Two neutral bars stand at either side of a panel's live bus. This part connects them, so that one neutral cable serves both.
- Datum: x from the panel's centre line, y up from the line of the two fixing screws, z out from the neutral bars' front faces.
- Neutral bars: tinned aluminium, 9 mm wide, M5 tapped holes at x = -100.5 and 100.5. Wire screws with 7.5 mm heads stand 9.525 mm above and below each hole.
- Live bars cross below from x = -51.5 to 51.5, front faces at z = -7.5; keep 19.1 mm of air to them, their stabs and their screws. Plastic walls between them rise to z = 9.
- The nearest stab is a bare live blade from x = -11.5 to 11.5. Its near face lies at y = -26.9, and it rises to z = 24. The bars' live screws have 12 mm heads at x = -38.1, 0 and 38.1, y = 22, which rise to z = 2.6.
- Branch breakers end at y = -15; plastic fins begin at y = 10.
- An insulating sleeve 130 mm long is slipped over one end and shrunk onto the middle.
- Up to 200 A, if all loaded circuits are on the far side.
- Quantity: 6,000 a year.

A flat strap would pass 7.5 mm over the live bars and run into the walls between them. This one is a bridge. Its middle is raised 21 mm, which leaves 21 + 7.5 = 28.5 mm of air to the live faces and clears the walls by 12 mm. The live screw heads lie 18.4 mm lower and 8.5 mm to the side, which leaves 20 mm of air. The raised flat is long enough for the whole sleeve.

The material is copper, tin plated to suit the tinned aluminium bars. A progressive die pierces, trims and forms it.

A width of 16.5 mm would fit between breakers and fins, but it would pass only 26.9 - 8.25 = 18.7 mm from the nearest stab, 0.4 mm short of the air needed, and the sleeve does not count as air. So the middle is 15 mm wide, which leaves 26.9 - 7.5 = 19.4 mm. At 3 mm thick it has 45 mm2, and carries 4.4 A/mm2 at 200 A. The ends must be narrower, since the heads of the neighbouring wire screws leave only 2 x (9.525 - 3.75) = 11.55 mm. They are 11 mm wide and broaden again just inside the bars. That short neck of 33 mm2 sees 6.1 A/mm2 in the worst case; it loses heat into the bar, but its temperature has to be tested.

The part in build123d (millimetres):

```python
"""Tie bar."""

import math
from build123d import *

UP = (0, 0, 1)
DOWN = (0, 0, -1)
BASED = (Align.CENTER, Align.CENTER, Align.MIN)
SIDES = (-1, 1)
CUT = Mode.SUBTRACT
SHEET, BEND_R = 1.5, 1.5
NEUTRAL_X = 100.5
TIE_W = 15  # leaves 19.4 of air to the nearest stab
TIE_T = 3
TIE_RISE = 21
TIE_END, TIE_EYE_W, TIE_HOLE, TIE_TAPER, TIE_KNEES = 7, 11, 5.5, (12, 5), (84, 68)


def tan(angle):
    return math.tan(math.radians(angle))


def facing(origin, way, x_dir=None):
    return Plane(origin=origin, z_dir=way, x_dir=x_dir or ((0, 1, 0) if way[0] else (1, 0, 0)))


def outline(points):
    """A flat face through (x, y) or (x, y, corner radius)."""
    points = [tuple(p) for p in points]
    if sum(a[0] * b[1] - a[1] * b[0] for a, b in zip(points, points[1:] + points[:1])) < 0:
        points.reverse()
    with BuildSketch() as face:
        Polygon(*[p[:2] for p in points], align=None)
        for x, y, radius in (p for p in points if len(p) > 2 and p[2]):
            fillet(face.vertices().sort_by_distance((x, y, 0))[0], radius)
    return face.sketch


def both_sides(half):
    """The corners of an outline that is symmetric about x = 0, from those of its right half."""
    return [*half, *((-p[0], *p[1:]) for p in reversed(half))]


def folded(path, t=SHEET, r=BEND_R):
    """The section of a strip of thickness t along a middle line, with inside radius r at every bend."""
    path = [Vector(*p) for p in path]
    ways = [(b - a).normalized() for a, b in zip(path, path[1:])]
    left, right = [], []
    for point, a, b in zip(path, ways[:1] + ways, ways + ways[-1:]):
        mitre = (a + b).rotate(Axis.Z, 90) * (t / 2 / (1 + a.dot(b)))
        turn = a.cross(b).Z
        radii = (0, 0) if abs(turn) < 1e-9 else (r, r + t) if turn > 0 else (r + t, r)
        left.append(((point + mitre).X, (point + mitre).Y, radii[0]))
        right.append(((point - mitre).X, (point - mitre).Y, radii[1]))
    return outline(left + right[::-1])


def along_y(face, y0, y1, mode=Mode.ADD):
    """Extrudes a face drawn in (x, z)."""
    extrude(Plane.XZ.offset(-y0) * face, amount=y1 - y0, dir=(0, 1, 0), mode=mode)


def along_z(face, z0, z1, mode=Mode.ADD, draft=0):
    """Extrudes a face drawn in (x, y); with draft it narrows from z0 to z1."""
    face, way = Pos(0, 0, z0) * face.face(), UP if z1 > z0 else DOWN
    prism = extrude(face if face.normal_at().dot(Vector(way)) > 0 else -face, amount=abs(z1 - z0), mode=Mode.PRIVATE).solid()
    if draft:
        prism = prism.draft(prism.faces().sort_by(Axis.Z)[1:-1], facing((0, 0, z0), way), draft)
    add(prism, mode=mode)


def rounds(places, way, d, length, mode=Mode.ADD, end_d=None):
    """Cylinders, or cones to end_d, from each place along a way."""
    with Locations(*[facing(p, way).location for p in places]):
        if end_d is None:
            Cylinder(d / 2, length, align=BASED, mode=mode)
        else:
            Cone(d / 2, end_d / 2, length, align=BASED, mode=mode)


def pegs(places, d, z0, z1, mode=Mode.ADD, draft=0):
    end_d = d - 2 * abs(z1 - z0) * tan(draft) if draft else None
    rounds([(x, y, z0) for x, y in places], (0, 0, 1 if z1 > z0 else -1), d, abs(z1 - z0), mode, end_d)


def holes(places, d, z0, z1, draft=0):
    pegs(places, d, z0, z1, CUT, draft)


foot, crown = TIE_T / 2, TIE_RISE + TIE_T / 2
end, eye, (wide, narrow) = NEUTRAL_X + TIE_END, TIE_EYE_W / 2, (NEUTRAL_X - back for back in TIE_TAPER)
plan = both_sides([(wide, -TIE_W / 2), (narrow, -eye), (end, -eye, 5), (end, eye, 5), (narrow, eye), (wide, TIE_W / 2)])
with BuildPart() as tie:
    along_y(folded(both_sides([(end, foot), *zip(TIE_KNEES, (foot, crown))]), TIE_T, TIE_T), -TIE_W / 2, TIE_W / 2)
    along_z(outline(plan), 0, TIE_RISE + TIE_T, Mode.INTERSECT)
    holes([(s * NEUTRAL_X, 0) for s in SIDES], TIE_HOLE, 0, TIE_T)

result = tie.part
```
